The robot's right foot has to carry all 500 g on its own while the other leg is in the air. Zero is the ankle's centre, 29 mm above the floor; x outward, y forward.

The ankle block stands on it, 18.6 mm wide and 32.4 long with 4.3 mm corners. Its underside is at z −20.2, with 1.6 mm screw pilots at y ±12.3 that are driven from below. The shin above is 42.4 mm wide with 2.7 mm rounded edges, and its tip is 13.5 mm from the ankle's centre. It pitches 33° forward and 24° back, and rolls up to 17°; where it does both, the controller keeps it clear of the foot.

The hips are 46 mm apart, so with both legs vertical the other foot begins at x −23. On one leg the weight comes down up to 14 mm inboard of the ankle. A 1 mm rubber pad is glued underneath and must touch the floor first. Quantity: 60 a year.

Balance fixes the inner edge. It goes out to x −22.9, as far as the other foot allows. The pad ends 1.5 mm inside that, which leaves about 7 mm beyond the weight's line. The foot is 51 mm wide and 76 long.

The shin fixes the deck. Its rounded lower corner, up to 13.5 mm down as it pitches and 21 out, drops to about 18.4 mm when rolled 17°, so the middle of the foot is cut down to 18.7 mm below the ankle. Toe and heel rise as rounded caps in front of and behind that gap. They clear the shin at full pitch or at full roll, but not at both together: fully rolled, it would run just over 1 mm into the toe's cap at 33° forward, and nearly 2 mm into the heel's at 24° back, so the controller has to stop it short of either.

The foot is sintered PA12, hollow, with a 1 mm skin. The ankle block sinks 1.5 mm into a fitted pocket, which takes the twisting off its two screws. A 1.2 mm rib runs across the foot at each screw and stiffens the shell under the load.

Four holes of 10 to 20 mm in the sole let the powder out, and the pad covers them. It sits in a recess and stands 0.4 mm proud.

The model, in CadQuery:

```python
"""Right foot."""

import cadquery as cq

WALL = 1.2
PLATE = 1.6
GAP = 0.3
SNUG = 0.15
SKIN = 1
CLEAR_D = 2.3
HEAD_BORE = 4.2
ANKLE_Z = 29
BLOCK_R = 9.3
BLOCK_HALF = 16.2
BLOCK_EDGE = 4.3
FOOT_IN, FOOT_OUT, HEEL_Y, TOE_Y, FOOT_R, TOE_R, CAP_H, CAP_R = -22.9, 28.1, -30.2, 46, 11.4, 23.5, 23.2, 11
NOTCH_BACK, NOTCH_FRONT, DECK_H = -16.4, 23.2, 10.3
SOLE_H, PAD_T, PAD_INSET, BLOCK_SINK, FOOT_SCREW_Y, RIB_GAP = 0.4, 1, 1.5, 1.5, 12.3, 7
SOLE_HOLES = [(2.5, -21, 10), (-12, 0, 14), (17, 0, 14), (2.5, 28, 20)]  # x, y, diameter
FAR = 100

ANKLE_FOOT = DECK_H - BLOCK_SINK - ANKLE_Z
FOOT_SCREWS = [(0, FOOT_SCREW_Y), (0, -FOOT_SCREW_Y)]
PAD_TOP = PAD_T - ANKLE_Z


def foot_plan(inset, z0, z1):
    return (
        cq.Workplane(origin=(FOOT_IN + inset, HEEL_Y + inset, z0))
        .box(FOOT_OUT - FOOT_IN - 2 * inset, TOE_Y - HEEL_Y - 2 * inset, z1 - z0, centered=False)
        .edges("|Z and (<X or <Y)")
        .fillet(FOOT_R - inset)
        .edges("|Z and >X and >Y")
        .fillet(TOE_R - inset)
    )


def foot_form(inset, bottom):
    notch = cq.Workplane(origin=(0, NOTCH_BACK - inset, DECK_H - ANKLE_Z - inset)).box(
        2 * FAR, NOTCH_FRONT - NOTCH_BACK + 2 * inset, FAR, centered=(True, False, False)
    )
    return (
        foot_plan(inset, bottom, CAP_H - ANKLE_Z - inset)
        .faces(">Z")
        .edges()
        .fillet(CAP_R - inset)
        .cut(notch)
    )


def block_plan(grow, z0, z1):
    return (
        cq.Workplane(origin=(0, 0, z0))
        .box(2 * (BLOCK_R + grow), 2 * (BLOCK_HALF + grow), z1 - z0, centered=(True, True, False))
        .edges("|Z")
        .fillet(BLOCK_EDGE + grow)
    )


def screw_rods(d, top, depth):
    return cq.Workplane(origin=(0, 0, top)).pushPoints(FOOT_SCREWS).circle(d / 2).extrude(-depth)


def make_right_foot():
    ribs = (
        cq.Workplane()
        .pushPoints([((FOOT_IN + FOOT_OUT) / 2, y) for _, y in FOOT_SCREWS])
        .rect(FOOT_OUT - FOOT_IN - 2 * RIB_GAP, WALL)
        .extrude(-FAR)
    )
    room = (
        foot_form(SKIN, PAD_TOP + WALL)
        .cut(block_plan(WALL, ANKLE_FOOT - PLATE, DECK_H - ANKLE_Z))
        .cut(screw_rods(HEAD_BORE + 2 * WALL, ANKLE_FOOT - PLATE, FAR))
        .cut(ribs)
    )
    foot = (
        foot_form(0, SOLE_H - ANKLE_Z)
        .cut(room)
        .cut(block_plan(SNUG, ANKLE_FOOT, 0))
        .cut(foot_plan(PAD_INSET - GAP, -FAR, PAD_TOP))
    )
    for x, y, size in SOLE_HOLES:  # let the powder out
        foot = foot.cut(cq.Workplane(origin=(x, y, PAD_TOP + WALL)).circle(size / 2).extrude(-FAR))
    return foot.cut(screw_rods(CLEAR_D, ANKLE_FOOT, PLATE)).cut(screw_rods(HEAD_BORE, ANKLE_FOOT - PLATE, FAR))


result = make_right_foot()
```
